Two inductive sensors on a moving carriage need a target that ends their signal when the carriage is 53 mm from mid-travel, one sensor for each direction. The datum is the point on the base's seat midway between the sensors at mid-travel, with y along the travel. The sensors are 5 mm across, at x 0, y ±9. Their faces are 4 mm above the seat and they see steel up to 1.5 mm away. A guide rail stands at x +4.5 and a magnet track at x −17. The rail's bearing blocks pass 4 mm above the seat, from x −4 outward. A coil bar sweeps over x −16 to −5, only 4.5 mm above the seat. The base is 7 mm thick here and can be tapped. Dry, clean room; 200 a year.

Each sensor must run off its own end of the blade after 53 mm, so the length is 18 + 2 × 53 = 124 mm, centred between them. One strip then serves both limits.

Thickness sets the sensing distance. Sheet of 3.04 mm leaves 0.96 mm, inside the 1.5 mm range; 2 mm sheet would leave 2 mm and never be seen. The strip is 17 mm wide, from x −13 to +4, which covers the sensors' full faces and stays 0.5 mm off the rail. The bearing blocks pass 0.96 mm above it.

The two M3 screws sit to one side, at x −8.5, so the sensors pass over unbroken steel. They are countersunk because the coil bar clears the blade by only 1.5 mm, less than a cap head. S235 is magnetic and cheap; the strip is laser-cut, drilled and zinc-plated.

The part in build123d (millimetres):

```python
"""Limit blade.

The origin is the middle of the underside, at x -4.5, y 0 from the brief's datum; Z is up from the seat.
SENSOR_Y, BLADE_X and BLADE_SCREW_X are measured from the stage's middle, at x -36, y +11 from that datum.
"""

from typing import NamedTuple
from build123d import *

TRAVEL = 100
LIMIT_AT = TRAVEL / 2 + 3  # the limit sensors open
SENSOR_Y = (-20, -2)
BLADE_W, BLADE_T, BLADE_X = 17, 3.04, 31.5
BLADE_L = SENSOR_Y[1] - SENSOR_Y[0] + 2 * LIMIT_AT
BLADE_SCREW_X, BLADE_SCREW_Y = 27.5, 40  # beside the sensors' path, so that they see unbroken steel
BOTH = (-1, 1)
DOWN = (0, 0, -1)
ON, UNDER = (Align.CENTER, Align.CENTER, Align.MIN), (Align.CENTER, Align.CENTER, Align.MAX)


class Holes(NamedTuple):
    """Like holes: their mouths, the way into the metal, and the depth from the mouth."""
    at: list
    way: tuple
    d: float
    depth: float
    blind: bool = False
    pitch: float = 0  # tapped
    reamed: bool = False
    bore: tuple = ()  # counterbore: diameter, depth
    sink: float = 0  # countersink or lead-in: diameter at the mouth
    flat: bool = False  # drilled with a flat bottom

    @property
    def pilot(self):
        """Diameter and depth of the drilled hole."""
        if self.pitch:
            return round(self.d - self.pitch, 2), self.depth + 2 * self.pitch * self.blind
        if self.reamed:
            return round(self.d - 0.2, 1), self.depth + self.blind
        return self.d, self.depth

    def mouths(self, below=0):
        return [Plane(p, z_dir=-Vector(self.way)).location * Pos(0, 0, -below) for p in self.at]

    def seats(self, *places):
        """Where the screws bear, for the piece at each of these places."""
        return [p * m for p in places or [Location()] for m in self.mouths(self.bore[1] if self.bore else 0)]

    def threads(self):
        return [{"male": False, "d": self.d, "pitch": self.pitch, "from": list(p), "to": list(Vector(p) + Vector(self.way) * self.depth)} for p in self.at]


def mirrored(*values):
    return sorted({s * v for v in values for s in BOTH})


M3_SINK = 6.72  # ISO 10642
BLADE_HOLES = Holes([(BLADE_SCREW_X - BLADE_X, y, BLADE_T) for y in mirrored(BLADE_SCREW_Y)], DOWN, 3.4, BLADE_T, sink=M3_SINK)


def drill(*tables):
    for h in tables:
        with Locations(*h.mouths()):
            if h.d:
                Cylinder(h.d / 2, h.depth, align=UNDER, mode=Mode.SUBTRACT)
            if h.bore:
                Cylinder(h.bore[0] / 2, h.bore[1], align=UNDER, mode=Mode.SUBTRACT)
            if h.sink:
                mouth = h.bore[0] if h.bore else h.d
                Cone(mouth / 2, h.sink / 2, (h.sink - mouth) / 2, align=UNDER, mode=Mode.SUBTRACT)
        if h.blind:
            d, depth = h.pilot
            with Locations(*h.mouths(depth)):
                Cylinder(d / 2, depth, align=ON, mode=Mode.SUBTRACT)


with BuildPart() as blade:
    Box(BLADE_W, BLADE_L, BLADE_T, align=ON)
    drill(BLADE_HOLES)

result = blade.part
```
